Two speed controllers go inside each arm of a drone, in a tube with a 50 mm bore. They shed 210 W between them, and only the tube's wall can take it away, in the rotors' downwash. Design the carrier.

Datum: x = 0 at the rotor's axis, negative inward.
- Controllers: 110 x 32 x 15 mm, flat underneath, feet 130 mm long with M3 holes 60 mm from the middle, 8 mm off the centreline on opposite sides. Leave 80 mm between their feet for crossing leads.
- Motor connector: 28 mm wide and 38 mm tall, centred on the tube's axis. M3 holes at x = -51, 8 mm each side. Motor pins pass through 8 mm holes in the tube at x = -22.

It goes in from the tube's outer end, and you may drill the tube's underside. The first 600 mm are free but for the tails of four rivets near the outer end, two on each side, which stand 4.2 mm into the bore at the height of its axis. 320 a year.

Heat decides the shape: flat on top for the controllers, round below at the bore's own 25 mm radius, so that it lies on the wall along its whole length. That constant section is an extrusion in 6061, cut to length and drilled.

The connector is 38 mm tall and centred, so the flat lies 19 mm below the axis. That leaves 6 mm of metal in the middle, and the width is 32 mm, like the controllers.

The carrier runs from x = -500 to -28, which ends it short of the motor pins' holes. Its back touches 35 x 472 mm of wall, but most of the heat goes straight down beneath the controllers' feet, through 35 x 260 mm. Through 0.1 mm of heat paste (1 W/mK), 210 W cost only about 2.3 K there. The controllers need the same paste under them, which costs another 2.5 K; a 0.1 mm air gap would cost some 90 K. The controllers sit at x = -410 and -190, with 90 mm between their feet.

Three M4 threads along the middle take screws from below the tube. It slides in lifted clear of the wall, paste on its back, and is then drawn down.

The model, in CadQuery:

```python
"""Controller sled. Carries an arm's two speed controllers and spreads their 210 W over half a metre of tube, which lies in the rotors' wash: 42 K of rise.
It goes in clear of the wall, its round back spread with heat paste, and is then screwed down on it"""

import math

import cadquery as cq

ARM_D = 58
ARM_WALL = 4
ARM_ID = ARM_D - 2 * ARM_WALL
SLED_FROM, SLED_TO, SLED_W, SLED_TOP, SLED_SCREWS_X = -500, -28, 32, -19, (-488, -300, -100)
ESCS_X = {"Upper": -410, "Lower": -190}
ESC_EAR = (60, 8)
PHASE_SOCKET_X = -31
PHASE_EAR = (-20, 8)


def both(values):
    """The values and their negatives."""
    return sorted({s * v for v in values for s in (1, -1)})


def four(x, y):
    return [(x, y), (-x, y), (-x, -y), (x, -y)]


ESC_EARS, PHASE_EARS = four(*ESC_EAR)[::2], [(PHASE_EAR[0], y) for y in both(PHASE_EAR[1:])]
SLED_HOLES = [(at + x, y) for at in ESCS_X.values() for x, y in ESC_EARS] + [(PHASE_SOCKET_X + x, y) for x, y in PHASE_EARS]

side_z = -math.sqrt((ARM_ID / 2) ** 2 - (SLED_W / 2) ** 2)

sled = (
    cq.Workplane("YZ", origin=(SLED_FROM, 0, 0))
    .moveTo(-SLED_W / 2, SLED_TOP)
    .lineTo(SLED_W / 2, SLED_TOP)
    .lineTo(SLED_W / 2, side_z)
    .threePointArc((0, -ARM_ID / 2), (-SLED_W / 2, side_z))
    .close()
    .extrude(SLED_TO - SLED_FROM)
)
sled = sled.cut(cq.Workplane("XY").pushPoints(SLED_HOLES).circle(3 / 2).extrude(-ARM_D))
sled = sled.cut(cq.Workplane("XY").pushPoints([(x, 0) for x in SLED_SCREWS_X]).circle(4 / 2).extrude(-ARM_D))

result = sled
```
